- Bearing at each end of a caster wheel's hub, so that a hard rubber wheel turns easily on a fixed steel sleeve.
- Sleeve: 9.5 mm across, plated and greased.
- Hub: 33 mm long, centred between fork legs 37 mm apart. Its bore is 12.9 mm at each mouth and narrows inward by half a degree a side. The mouths' edges are rounded to a 1 mm radius, which clears the root of a flange. Rubber this hard stands little stretching.
- Wheel and bushes together need about 1 mm of side float between the legs, and they rub on the legs in turns.
- The wheel should rock as little as possible on the sleeve.
- Load: 556 N a bush parked, 1113 N on an uneven floor; 307 N at walking pace.
- Eight to a dolly, so 800,000 a year.

Acetal slides well on greased steel and moulds cheaply in these numbers. The outside is 13 mm under the flange with the hub's own taper, a 0.1 mm press fit. The legs keep the bush from walking out, so it needs no more grip.

The flange is 18 mm across and 1.5 mm thick. Two of them on a 33 mm hub make 36 mm, which leaves the 1 mm of float and puts acetal against the legs.

A bore with draft over its full length would bear only at its narrow end. Here the first 7 mm from the flange face are straight, at 9.8 mm, and the draft opens inward from there. The wheel therefore bears at the hub's outer ends, and 0.3 mm of play lets it rock less than half a degree. Pressure on an uneven floor is 1113 / (7 x 9.5), about 17 MPa. At 15 mm long, two bushes leave 3 mm between them for grease.

The part in CadQuery (millimetres):

```python
"""Wheel bush. Flanged plain bearing, one in each end of the hub; z = 0 is under its flange"""

import math
import cadquery as cq

SLEEVE_D = 9.5
BUSH_D, BUSH_BORE, BUSH_L, BUSH_LEAD = 13, SLEEVE_D + 0.3, 15, 0.5  # the room between the two bushes holds grease
BUSH_LAND = 7  # straight length of the bore, from the flange's face
BORE_SLOPE = math.tan(math.radians(0.5))  # draft of the bush and of its seat
FLANGE_D, FLANGE_T, FLANGE_ROOT_R = 18, 1.5, 0.6


def bush_bore():
    """Straight at the flange, so that the wheel bears at both ends of its hub; the draft opens inward from there."""
    depth = BUSH_L + FLANGE_T - BUSH_LAND
    return (
        cq.Workplane("XZ")
        .polyline([
            (0, -BUSH_L),
            (BUSH_BORE / 2 + depth * BORE_SLOPE, -BUSH_L),
            (BUSH_BORE / 2, FLANGE_T - BUSH_LAND),
            (BUSH_BORE / 2, FLANGE_T),
            (0, FLANGE_T),
        ])
        .close()
        .revolve(360, (0, 0), (0, 1))
    )


bush = (
    cq.Workplane("XZ")
    .polyline([
        (0, -BUSH_L),
        (BUSH_D / 2 - BUSH_L * BORE_SLOPE, -BUSH_L),
        (BUSH_D / 2, 0),
        (FLANGE_D / 2, 0),
        (FLANGE_D / 2, FLANGE_T),
        (0, FLANGE_T),
    ])
    .close()
    .revolve(360, (0, 0), (0, 1))
)
bush = bush.faces("<Z").edges().chamfer(BUSH_LEAD)
# root of the flange: the inner edge of its underside
bush = bush.faces("|Z").faces(">Z[1]").edges(cq.selectors.RadiusNthSelector(0)).fillet(FLANGE_ROOT_R)

result = bush.cut(bush_bore())
```
